Each drive wheel of a small home robot is turned by a gearmotor whose own bush can't bear the wheel's load. This piece links shaft and wheel, and carries that load in the housing. Datum: the wheel's axis, z = 0 at the gearbox's front, z outward.

- Motor shaft: 3 mm, 2.5 mm over its flat, ending at z = 10; a boss 4 mm across stands 0.8 mm high round it.
- Housing (ABS): bore 8.2 mm from z = 2.1 to 12.4. The piece enters it from the motor's side, between cradle walls 10.3 mm apart.
- Wheel socket: 8.1 mm round with flats 5.05 mm apart, z = 12.7 to 15.1. A 2 mm thread-forming screw comes through its floor, down to z = 10.6.
- Loads: 40 N across at z = 13.6; 20 N outward pull; 0.17 N m at stall.
- Runs dry at 60 rpm.
- 60,000 a year.

Acetal runs dry against ABS and moulds well at this size. The journal is 8 mm across, which leaves 0.2 mm of play. At 40 N its mean pressure is 40 / (8 x 10.3) = 0.5 MPa, but about 2.3 at the outer edge, since the load lies beyond it. Two mould jaws form it, so it needs no draft.

The D-shaped bore is 0.04 mm under the shaft's size, a light press, and grips 8.4 mm of it. At stall, the edge pressure on the flat is about 49 MPa, below acetal's yield near 65. A recess at the mouth clears the gearbox's boss.

A 9.8 mm flange, 1.6 mm thick, stays behind the housing wall and takes the outward pull; it still fits between the cradle walls. A small flat on it hides the gate's stub. The outer end has two flats 5 mm apart for the wheel, and a 1.6 mm pilot for its screw.

The model, in CadQuery:

```python
"""Wheel axle. It runs in the shell's long bearing, which so takes the wheel's load; its flange, shut in between wall and gearbox, takes a pull on the wheel. Here z counts from the robot's middle, so the gearbox's front lies at z = 38.4."""

import math
import cadquery as cq

WALL = 2.5  # shells and wheels
PILOT = 1.6
GATE_ROOM = 0.6  # between a gate and the next piece, for its vestige
AXLE_D = 8
AXLE_FLANGE_D = 9.8
AXLE_FLANGE = 1.6
AXLE_FLATS, AXLE_SHOULDER, AXLE_END, AXLE_PRESS = 5, 51.1, 53.5, 0.04
WELL_Y = 43
SHAFT_D, SHAFT_FLAT, SHAFT_L = 3, 2.5, 10
MOTOR_Y = WELL_Y - WALL - AXLE_FLANGE - 0.5  # the gearbox's front


def slope(degrees):
    return math.tan(math.radians(degrees))


def post(d, tip, root, draft):
    """A round boss, or the pin that cores a hole: d across at its tip, and wider toward its root."""
    way = math.copysign(1, root - tip)
    length = abs(root - tip)
    return cq.Solid.makeCone(d / 2, d / 2 + length * slope(draft), length, cq.Vector(0, 0, tip), cq.Vector(0, 0, way))


flange, bore, shaft_end = MOTOR_Y + 0.3, SHAFT_D - AXLE_PRESS, MOTOR_Y + SHAFT_L + 0.1

stub = (
    cq.Workplane("XY", origin=(0, 0, flange))
    .circle(AXLE_D / 2)
    .extrude(AXLE_END - flange)
    .faces(">Z")
    .edges()
    .chamfer(0.3)
    .union(cq.Workplane(obj=post(AXLE_FLANGE_D, flange + AXLE_FLANGE, flange, draft=1)))
)

# the gate's vestige lies sunk on this flat
gate_flat = cq.Workplane("XY", origin=(0, AXLE_FLANGE_D / 2 - GATE_ROOM, flange)).box(
    AXLE_D, 1, AXLE_FLANGE, centered=(True, False, False)
)
flats = (
    cq.Workplane("XY", origin=(0, 0, AXLE_SHOULDER))
    .pushPoints([(AXLE_FLATS / 2 + 1, 0), (-AXLE_FLATS / 2 - 1, 0)])
    .rect(2, AXLE_D)
    .extrude(AXLE_END - AXLE_SHOULDER)
)
stub = stub.cut(gate_flat).cut(flats)

# D bore, a light press on the N20's shaft, behind a recess for the gearbox's boss
flat_y = SHAFT_FLAT - (SHAFT_D + AXLE_PRESS) / 2
flat_x = math.sqrt((bore / 2) ** 2 - flat_y**2)
d_bore = (
    cq.Workplane("XY", origin=(0, 0, flange))
    .moveTo(-flat_x, flat_y)
    .threePointArc((0, -bore / 2), (flat_x, flat_y))
    .close()
    .extrude(shaft_end - flange)
)
stub = (
    stub.cut(d_bore)
    .cut(cq.Workplane(obj=post(4.4, MOTOR_Y + 1.1, flange, draft=5)))
    .cut(cq.Workplane(obj=post(bore - 0.9, MOTOR_Y + 1.6, MOTOR_Y + 1, draft=55)))
)

# The hole for a thread-forming screw, with its lead-in.
pilot = cq.Workplane("XY", origin=(0, 0, shaft_end - 0.5)).circle(PILOT / 2).extrude(AXLE_END - shaft_end + 0.5)
lead_in = cq.Workplane(obj=post(PILOT, AXLE_END - 0.3, AXLE_END + 0.05, draft=40))
stub = stub.cut(pilot).cut(lead_in)

result = stub
```
